On a pumping vehicle that works in floods, this stand holds the valve controller and radio receiver at least 250 mm above the deck. With x toward the machine's side and y along it, the deck has M10 threads at x 40, y ±105 mm. The controller needs four M6 fixings, 120 mm apart in x and 244 in y, centred at x 98, y −50. The receiver needs two, 100 mm apart in x, centred at x 118, y 140. All screws are reached from above only. The load is about 3 kg with vehicle shocks, and two bracing plates will be welded in at y ±190; the maker needs 40 stands a year.

One folded sheet gives a foot, an upright and a table without any seam to weld. It is laser-cut and bent from 4 mm S235, which also takes the welded bracing plates.

The channel is 290 mm high, 40 more than asked, and 400 long. Its lower flange is 70 mm wide, enough for the deck bolts at x 40. The upper one reaches 182 mm, past the farthest fixing at x 168. Both point the same way, so the bracing plates fit between them.

Nobody can hold a nut under the table, so the six device holes are 8.7 mm, for pressed-in M6 nuts. Two 24 mm holes above the deck bolts let a socket through; the stand is bolted down before the controller covers one of them. The upright has a 240 × 160 mm window with 30 mm corners.

CAD program (FreeCAD, mm):

```python
"""Control stand."""

import math
import FreeCAD as App
import Part
from FreeCAD import Vector

CLEAR = {3: 3.4, 4: 4.5, 5: 5.5, 6: 6.6, 8: 9, 10: 11, 12: 13.5, 16: 17.5}
CLINCH_HOLE = 8.7
STAND_T = 4
STAND_FLANGE = 70
STAND_L = 400
LOW_STAND = 290
STAND_BOLTS = [(40, y) for y in (-105, 105)]


def holes(points, d, z0, z1):
    return [Part.makeCylinder(d / 2, z1 - z0, Vector(u, v, z0)) for u, v in points]


CONTROL_AT, CONTROL_FEET = (98, -50), [(u, v) for u in (-60, 60) for v in (-122, 122)]
RADIO_AT, RADIO_FEET = (118, 140), [(-50, 0), (50, 0)]
shifted = lambda points, by: [(u + by[0], v + by[1]) for u, v in points]
height = LOW_STAND
drilled = [(shifted(CONTROL_FEET, CONTROL_AT) + shifted(RADIO_FEET, RADIO_AT), CLINCH_HOLE)]

t, y = STAND_T, STAND_L / 2
low, top = STAND_FLANGE, 2.6 * STAND_FLANGE


def line(x0, z0, x1, z1):
    return Part.LineSegment(Vector(x0, -y, z0), Vector(x1, -y, z1)).toShape()


def bend(r, z, side):
    """Quarter circle from the flange to the web, side -1 at the bottom and 1 at the top."""
    c, s = 2 * t, r * math.sqrt(0.5)
    return Part.Arc(Vector(c, -y, z + side * r), Vector(c - s, -y, z + side * s), Vector(c - r, -y, z)).toShape()


# Channel section: inside bend radius t, outside 2 * t
z0, z1 = 2 * t, height - 2 * t
profile = Part.Wire([
    line(low, 0, 2 * t, 0),
    bend(2 * t, z0, -1),
    line(0, z0, 0, z1),
    bend(2 * t, z1, 1),
    line(2 * t, height, top, height),
    line(top, height, top, height - t),
    line(top, height - t, 2 * t, height - t),
    bend(t, z1, 1),
    line(t, z1, t, z0),
    bend(t, z0, -1),
    line(2 * t, t, low, t),
    line(low, t, low, 0),
])
part = Part.Face(profile).extrude(Vector(0, STAND_L, 0))

# Window in the web
w, h = STAND_L - 160, height - 130
window = Part.makeBox(6, w, h, Vector(-1, -w / 2, (height - h) / 2))
window = window.makeFillet(30, [e for e in window.Edges if e.BoundBox.XLength > 5])

cuts = [window]
cuts += holes(STAND_BOLTS, CLEAR[10], -1, t + 1)
cuts += holes(STAND_BOLTS, 24, height - t - 1, height + 1)
for points, d in drilled:
    cuts += holes(points, d, height - t - 1, height + 1)

result = part.cut(cuts).removeSplitter()
Part.show(result)
```
